- Floor of a SCARA's outer arm, turning at the elbow; it carries the vertical quill's belt drives.
- Datum: elbow axis; z = 0 on the inner arm's top, which passes below.
- Elbow reducer: body 63 mm through the floor, flange seated at z 18.5, six M4 on a 71 circle, the first at 30°. A 4 mm pin, pressed in 6 mm deep at -60° on the same circle, lines up the bolt holes.
- Quill's nut at x 175: pilot 48 mm, seat at z 15, six M4 on a 56 circle. Bearing housing around it, 82 mm across: four M4 from below at radius 37, ±45° and ±100°. Cover below: three M3 on a 65 circle.
- Motor pillars, M4, z 15: x 36, 66, 82 and 128, y ±32.
- Belt idler, M4, z 40: x 105.6, y ±36.
- Hood, meeting at z 40: M4 from below at (-56, ±33) and (140, ±46).
- Elbow stop, M6: x 90. Conduit posts, 12 mm across, M5 from below, z 7: (-40, ±28.5). Circuit bracket, M4, z 15: (-57, ±12).
- Load at the elbow: 12 N m tilt, 34 N m twist.
- 60 a year.

Nearly everything stands on this floor at one of three heights, so it becomes a shallow tray with raised seats. Sand casting in A356 puts metal only under those seats. A die casting tool would not pay at 60 a year.

The tray is 38 mm high and about 112 wide, with its underside 2 mm above the inner arm. A 7 mm floor and a rim 6 mm thick at its top make a stiff open section, which the hood closes. The sides have 1.2° of draft outside and 2° inside.

Round bosses of 81 and 86 mm carry the elbow reducer and the quill's nut. Two ribs, 6 mm wide at the top, join the motor pillars' pads along y ±32, so belt pull goes into a rib and not just into the floor. Ribs and bosses grow from the floor with 2.5 mm fillets.

Both main bores have lead-ins. The screw heads of housing, hood and posts are sunk from below.

The part in CadQuery (millimetres):

```python
"""Chassis. x and y count from the elbow axis, z from the arm's mounting face: the inner arm's top, z = 0 in the brief, is at 237 here."""

import math
import cadquery as cq

LEAD_IN = 0.5
PITCH = {3: 0.5, 4: 0.7}
CLEAR = {4: 4.5, 5: 5.5}
HEAD_D = {4: 7}
L2 = 175
ARM_Z1 = 237
SPIGOT = 2.5
HEAD_Z0, HEAD_Z1, HEAD_REAR, HEAD_R = 239, 277, -22, (56, 55)
FLOOR_Z, PAD_Z, RIM, J2_BOSS_D, NOSE_BOSS_D = 246, 252, 6, 81, 86
DUCT_POST_AT = (-40, 28.5)
DUCT_POST_Z = FLOOR_Z - 2
DUCT_SEAT_D = 16
NECK = 21
REDUCER = dict(body=63, pcd=71, n=6, m=4, pin=60)
CLOCK_PIN = (4, 10)
CLOCK_PIN_OUT = 4
J2_OUT_Z = ARM_Z1 - SPIGOT
J2_SEAT_Z = J2_OUT_Z + NECK
BELT_PITCH = 3
J4_SECOND = (20, 60, 88)
NUT_RING = 48
NUT_PCD = 56
PILLAR_Y = 32
J4_PILLAR_X = (36, 66)
J3_PILLAR_X = (82, 128)
IDLER_LUG_Y = 36
STOP_X = 90  # the elbow's buffer meets the inner arm at 144 degrees
TAPER = math.tan(math.radians(2))


def both(x, y):
    """A point on either side of the x axis."""
    return [(x, -y), (x, y)]


def pitch_radius(teeth):
    return teeth * BELT_PITCH / (2 * math.pi)


def belt_span(n1, n2, teeth):
    """Distance between the pulleys that a belt of so many teeth gives."""
    r1, r2, span = pitch_radius(n1), pitch_radius(n2), 100
    for _ in range(20):
        a = math.asin((r1 - r2) / span)
        span = (teeth * BELT_PITCH - r1 * (math.pi + 2 * a) - r2 * (math.pi - 2 * a)) / (2 * math.cos(a))
    return span


IDLER_X = L2 - belt_span(*J4_SECOND)
BRACKET_FEET = both(-57, 12)
COVER_BOSSES = both(-56, 33) + both(140, 46)
PILLARS = [p for x in J4_PILLAR_X + J3_PILLAR_X for p in both(x, PILLAR_Y)]
CHASSIS_PADS = PILLARS + BRACKET_FEET
TOWER_BOLTS = [(37 * math.cos(math.radians(a)), 37 * math.sin(math.radians(a))) for a in (-100, -45, 45, 100)]
DUCT_POSTS = both(*DUCT_POST_AT)


def hull(x0, r0, x1, r1, z):
    """The outline round two circles on the x axis."""
    s = (r0 - r1) / (x1 - x0)
    c = math.sqrt(1 - s * s)
    return (
        cq.Workplane("XY", origin=(0, 0, z))
        .moveTo(x0 + r0 * s, -r0 * c)
        .lineTo(x1 + r1 * s, -r1 * c)
        .threePointArc((x1 + r1, 0), (x1 + r1 * s, r1 * c))
        .lineTo(x0 + r0 * s, r0 * c)
        .threePointArc((x0 - r0, 0), (x0 + r0 * s, -r0 * c))
        .close()
        .val()
    )


def rooted(feature):
    """A rib or boss with the fillet by which it grows from the chassis floor; the fillet runs out just under the floor."""
    size = feature.val().BoundingBox()
    plate = cq.Workplane("XY", origin=(size.center.x, size.center.y, FLOOR_Z - 1)).box(
        size.xlen + 8, size.ylen + 8, 0.8, centered=(True, True, False)
    )
    whole = feature.union(plate)
    floor = sorted(whole.faces("|Z").vals(), key=lambda f: f.Center().z)[1]
    return whole.newObject(floor.innerWires()[0].Edges()).fillet(2.5)


def rib(x, y, length, width, z):
    """A drafted rib with rounded corners, its size taken at the top."""
    height = z - FLOOR_Z + 1
    g = height * TAPER
    foot = cq.Sketch().rect(length + 2 * g, width + 2 * g).vertices().fillet(2.5 + g)
    top = cq.Sketch().rect(length, width).vertices().fillet(2.5)
    return rooted(
        cq.Workplane("XY", origin=(x, y, FLOOR_Z - 1))
        .placeSketch(foot, top.moved(cq.Location(cq.Vector(0, 0, height))))
        .loft()
    )


def boss(d, z):
    """A drafted round boss on the z axis, its diameter taken at the top."""
    height = z - FLOOR_Z + 1
    cone = cq.Solid.makeCone(d / 2 + TAPER * height, d / 2, height, cq.Vector(0, 0, FLOOR_Z - 1), cq.Vector(0, 0, 1))
    return rooted(cq.Workplane(obj=cone))


def chassis_plan(z, inset):
    return hull(HEAD_REAR, HEAD_R[0] - inset, L2, HEAD_R[1] - inset, z)


def chassis_room():
    """The hollow of the tray, less the ribs, pads and bosses that carry the drives."""
    hollow = cq.Solid.makeLoft([chassis_plan(z, RIM + (HEAD_Z1 - z) * TAPER) for z in (FLOOR_Z, HEAD_Z1 + 1)])
    room = cq.Workplane(obj=hollow).faces("<Z").edges().fillet(3)
    for x, y in both((36 + 140) / 2, PILLAR_Y):
        room = room.cut(rib(x, y, 140 - 36, 6, PAD_Z - 1))
    for x, y in both(IDLER_X, IDLER_LUG_Y + 5.5):
        room = room.cut(rib(x, y, 16, 23, HEAD_Z1))
    for points, d, z in (
        ([(0, 0)], J2_BOSS_D, J2_SEAT_Z),
        ([(L2, 0)], NOSE_BOSS_D, PAD_Z),
        (CHASSIS_PADS, 11, PAD_Z),
        (COVER_BOSSES, 14, HEAD_Z1),
        ([(STOP_X, 0)], 14, PAD_Z),
    ):
        post = boss(d, z)
        for x, y in points:
            room = room.cut(post.translate((x, y, 0)))
    return room


def chassis_blank():
    """The cast tray, parted at its rim."""
    tray = cq.Solid.makeLoft(
        [chassis_plan(z, (HEAD_Z1 - z) * math.tan(math.radians(1.2))) for z in (HEAD_Z0, HEAD_Z1)]
    )
    return cq.Workplane(obj=tray).cut(chassis_room())


def above(z, x=0):
    """A workplane that is drilled from above."""
    return cq.Workplane("XY", origin=(x, 0, z))


def below(x=0):
    """The underside, drilled from below."""
    return cq.Workplane(cq.Plane(origin=(x, 0, HEAD_Z0), xDir=(1, 0, 0), normal=(0, 0, -1)))


def seats(places, d, depth=None):
    """A fitting bore with its lead-in."""
    return places.cskHole(d, d + 2 * LEAD_IN, 90, depth)


def tapped(places, m, depth):
    """A blind thread, and the tap drill's hole beyond it."""
    return (
        places.hole(m, depth)
        .newObject(places.vals())
        .hole(round(m - PITCH[m], 1), depth + 2 * PITCH[m])
    )


chassis = chassis_blank()

# elbow drive
j2_seat = above(J2_SEAT_Z)
pin = math.radians(-REDUCER["pin"])
pin_at = (REDUCER["pcd"] / 2 * math.cos(pin), REDUCER["pcd"] / 2 * math.sin(pin))
chassis = seats(chassis.copyWorkplane(j2_seat).pushPoints([(0, 0)]), REDUCER["body"])
chassis = tapped(
    chassis.copyWorkplane(j2_seat).polarArray(REDUCER["pcd"] / 2, 180 / REDUCER["n"], 360, REDUCER["n"]),
    REDUCER["m"],
    11,
)
# The pin that lines the drive's bolt holes up with those of its seat.
chassis = seats(chassis.copyWorkplane(j2_seat).pushPoints([pin_at]), CLOCK_PIN[0], CLOCK_PIN[1] - CLOCK_PIN_OUT + 1)

# duct posts
chassis = chassis.copyWorkplane(above(PAD_Z)).pushPoints(DUCT_POSTS).hole(DUCT_SEAT_D, PAD_Z - DUCT_POST_Z)
chassis = chassis.copyWorkplane(below()).pushPoints(DUCT_POSTS).cskHole(CLEAR[5], 2.24 * 5, 90, DUCT_POST_Z - HEAD_Z0)

# nose
chassis = seats(chassis.copyWorkplane(above(PAD_Z, L2)).pushPoints([(0, 0)]), NUT_RING)
chassis = chassis.copyWorkplane(above(PAD_Z, L2)).polarArray(NUT_PCD / 2, 30, 360, 6).hole(4)
chassis = chassis.copyWorkplane(below(L2)).pushPoints(TOWER_BOLTS).cboreHole(CLEAR[4], HEAD_D[4] + 1, 5)
chassis = tapped(chassis.copyWorkplane(below(L2)).polarArray(65 / 2, 0, 360, 3), 3, 8)

# pads, idler lugs, cover and elbow stop
chassis = tapped(chassis.copyWorkplane(above(PAD_Z)).pushPoints(CHASSIS_PADS), 4, 9)
chassis = tapped(chassis.copyWorkplane(above(HEAD_Z1)).pushPoints(both(IDLER_X, IDLER_LUG_Y)), 4, 12)
chassis = chassis.copyWorkplane(below()).pushPoints(COVER_BOSSES).cboreHole(CLEAR[4], HEAD_D[4] + 1, 26)
chassis = chassis.copyWorkplane(below()).pushPoints([(STOP_X, 0)]).hole(6)

result = chassis
```
